- A slideway and side guide for a robot's battery, which goes in and out through the rear.
- Datum: the top of a flat steel pan, under the battery's centre.
- Battery: 240 mm wide, 270 mm long, 10.8 kg, on a 2 mm pad.
- Pan threads: M5 at 90 mm either side, 151 mm ahead and behind. They take the battery's clamps, whose feet stand on the tray.
- Two more screws come up through the pan, 18 mm either side and 13 mm behind; their tips may stand slightly proud.
- Room: frame tubes 142 mm either side, a cable bush 168 mm ahead, screw heads 162 mm ahead at 120 mm either side, the rear panel 207 mm behind.
- Load: the battery's weight, and as much again sideways in a knock. The clamps hold it fore and aft.
- Indoors, some damp. 200 a year.

The pan carries the weight, so the tray only has to guide. I fold a shallow channel from 2 mm steel and zinc plate it against damp and scratches.

Inside it is 242 mm wide, 1 mm of play on each side of the battery. The sides stand 18 mm high. A knock of 106 N against one of them, spread over the battery's 270 mm, gives about 9 MPa at the fold.

For a slideway the length matters more. The channel runs from 160 mm ahead of the centre to 205 mm behind it, 2 mm short of the rear panel, so the battery is guided as soon as it enters. Four 5.5 mm holes let the clamp screws through to the pan, which fixes the tray as well, so it needs no screws of its own. Two 8 mm holes clear the screw tips, and the tray lies flat.

CAD program (CadQuery, mm):

```python
"""Battery tray. Runs back to just short of the rear panel, as the battery's slideway."""

import cadquery as cq

SIDES = (1, -1)  # left, right


def grid(dx, dy, x=0, y=0):
    """Four places, dx by dy apart, about (x, y)."""
    return [(x + i * dx / 2, y + j * dy / 2) for i in SIDES for j in SIDES]


def pairs(*spots):
    """The places on the left side, then their mirror images."""
    return [(s * x, y) for s in SIDES for x, y in spots]


CLEAR = {3: 3.4, 4: 4.5, 5: 5.5, 6: 6.6}  # ISO 273, medium
LENGTH = 620
REAR = LENGTH / 2
PLATE, THIN = 3, 2
PAN_REAR = REAR - PLATE
BRAKE_BRACKET_SCREWS = pairs((18, 113))
BATTERY_W = 240
BATTERY_L = 270
BATTERY_Y = 100
CLAMP_X = 90
CLAMP_REACH = 16
CLAMP_SCREWS = grid(2 * CLAMP_X, BATTERY_L + 2 * CLAMP_REACH, 0, BATTERY_Y)


def shifted(spots, x, y):
    return [(x + u, y + v) for u, v in spots]


half = BATTERY_W / 2 + 2
inner, outer = half - THIN / 2, half + THIN / 2
front = -BATTERY_L / 2 - CLAMP_REACH - 9
back = PAN_REAR - 2 - BATTERY_Y

tray = (
    cq.Workplane("XZ", origin=(0, back, 0))
    .polyline([
        (-outer, 18), (-outer, 0), (outer, 0), (outer, 18),
        (inner, 18), (inner, THIN), (-inner, THIN), (-inner, 18),
    ])
    .close()
    .extrude(back - front)
)
# the inner bend radius is the sheet's thickness
tray = tray.edges("|Y").edges(">>Z[1]").fillet(THIN)
tray = tray.edges("|Y").edges("<Z").fillet(2 * THIN)

tray = (
    tray.copyWorkplane(cq.Workplane("XY", origin=(0, 0, THIN)))
    .pushPoints(shifted(CLAMP_SCREWS, 0, -BATTERY_Y))
    .hole(CLEAR[5])
    .pushPoints(shifted(BRAKE_BRACKET_SCREWS, 0, -BATTERY_Y))
    .hole(8)  # room for the tips of two screws
)

result = tray
```
